Inside a titration cell, this chamber keeps 4 ml of a second solution apart from the iodine and methanol outside, while 0.43 A gives off 3.2 ml of hydrogen a minute in it; it is rinsed, dried at 60 °C and needed 1,500 times a year. From the mouth of the cell's upright 1:10 socket, 29.2 mm across and 22 mm long, the liquid outside stands 56 mm down and the stirring bar's top 77 mm down. A fritted disc, 22 x 2.5 mm, closes the foot, with an anode reaching 3 mm below it; on top stand a 15 mm drying tube with a 1:10 cone, 10 mm across and 19 mm long, and a wire bead 5.6 mm across under an 11 mm cap that fits an 8 mm neck. Disc and bead expand by 9 ppm/K, and the cell's other fittings leave 41 mm across above the mouth.

Disc and bead are fused into this body, so it must shrink as they do. Soda-lime glass does; borosilicate, at about 3 ppm/K, would crack at the seals. The body is shaped on a glass lathe, annealed, and ground on its cone and its small socket. It is annealed again after fusing.

The 25 mm tube has a 1.5 mm wall, which gives the 22 mm bore for the disc. It ends 70 mm below the mouth, so the disc is well covered and the anode still clears the stirring bar by 4 mm. In that bore 4 ml stands 4,000 / 380 = 10.5 mm above the disc. The two liquids are then level within about 1 mm, and little is driven through.

Hydrogen leaves through the drying tube's socket. The head widens to 38 mm to give both necks a flat roof, and fits the 41 mm available. The necks stand 16 mm apart, which leaves nearly 3 mm between socket rim and cap.

The part in OpenSCAD (millimetres):

```openscad
// Generator body.

$fn = 96;

GLASS = 2;
NS29 = [29.2, 22];  // mouth diameter, length
NS10 = [10, 19];
DRYING_LIP = 15.5;
GENERATOR_D = 25;
GENERATOR_L = 70;
HEAD_D = 38;
HEAD_H = 13;
TUBE_OFFSET = 8;
TUBE_SEAT = 31;
LEAD_OFFSET = 8;
LEAD_NECK_D = 8;
LEAD_NECK_H = 24;
THIN_GLASS = 1.2;

r = GENERATOR_D / 2;
head = HEAD_D / 2;
wall = 1.5;
length = NS29[1];
lead = LEAD_NECK_D / 2;
tube_reach = TUBE_SEAT - HEAD_H + 4;

function unit(v) = v / norm(v);

// Points of the arc that rounds corner p between its neighbours a and b.
function corner(a, p, b, radius) =
    let (
        u = unit(a - p),
        v = unit(b - p),
        half = acos(u * v) / 2,
        inward = unit(u + v),
        centre = p + inward * radius / sin(half),
        middle = atan2(-inward.y, -inward.x),
        sweep = sign(cross(p - a, b - p)) * (90 - half),
        steps = max(4, ceil($fn * abs(sweep) / 180))
    )
    [for (i = [0 : steps])
        let (angle = middle + sweep * (2 * i / steps - 1))
        centre + radius * [cos(angle), sin(angle)]];

// An outline through [u, v] or [u, v, corner radius] points.
function rounded(points) =
    let (n = len(points), flat = [for (p = points) [p[0], p[1]]])
    [for (i = [0 : n - 1])
        each len(points[i]) < 3
            ? [flat[i]]
            : corner(flat[(i + n - 1) % n], flat[i], flat[(i + 1) % n], points[i][2])];

// The solid between a profile of [r, z] points and the z axis.
module turned(profile) {
    rotate_extrude()
        polygon(rounded(concat(
            [[0, profile[0][1]]],
            profile,
            [[0, profile[len(profile) - 1][1]]]
        )));
}

// Radius of a ground joint at z above its mouth.
function taper(joint, z) = (joint[0] + z / 10) / 2;

// A neck with a lipped socket, from reach below its mouth.
module socket(joint, lip, reach) {
    small = taper(joint, -joint[1]);
    wall = min(GLASS, joint[0] / 6);
    turned([
        [small + wall, -reach],
        [small + wall, -joint[1]],
        [taper(joint, -3.5) + wall, -3.5],
        [lip / 2, -2.8, 0.6],
        [lip / 2, 0, 1]
    ]);
}

module socket_bore(joint, reach) {
    small = taper(joint, -joint[1]);
    turned([
        [small, -reach - 1],
        [small, -joint[1]],
        [taper(joint, 1), 1]
    ]);
}

module outer() {
    turned([
        [r, -GENERATOR_L],
        [r, -length - 2],
        [taper(NS29, -length), -length],
        [taper(NS29, 2), 2],
        [head, 4.5, 3],
        [head, HEAD_H, 4]
    ]);
}

module inner() {
    turned([
        [r - wall, -GENERATOR_L - 1],
        [r - wall, -length - 1.5],
        [taper(NS29, -length) - 1.8, -length + 0.5],
        [taper(NS29, 2) - 1.8, 3, 1.5],
        [head - wall, 5.5, 1.6],
        [head - wall, HEAD_H - wall, 2.5]
    ]);
}

module generator_glass() {
    difference() {
        union() {
            outer();
            translate([-TUBE_OFFSET, 0, TUBE_SEAT])
                socket(NS10, DRYING_LIP, tube_reach);
            translate([LEAD_OFFSET, 0, HEAD_H - 3])
                cylinder(r = lead, h = LEAD_NECK_H - HEAD_H + 3);
        }
        inner();
        translate([-TUBE_OFFSET, 0, TUBE_SEAT])
            socket_bore(NS10, tube_reach);
        translate([LEAD_OFFSET, 0, HEAD_H - 4])
            cylinder(r = lead - THIN_GLASS, h = LEAD_NECK_H - HEAD_H + 5);
    }
}

generator_glass();
```
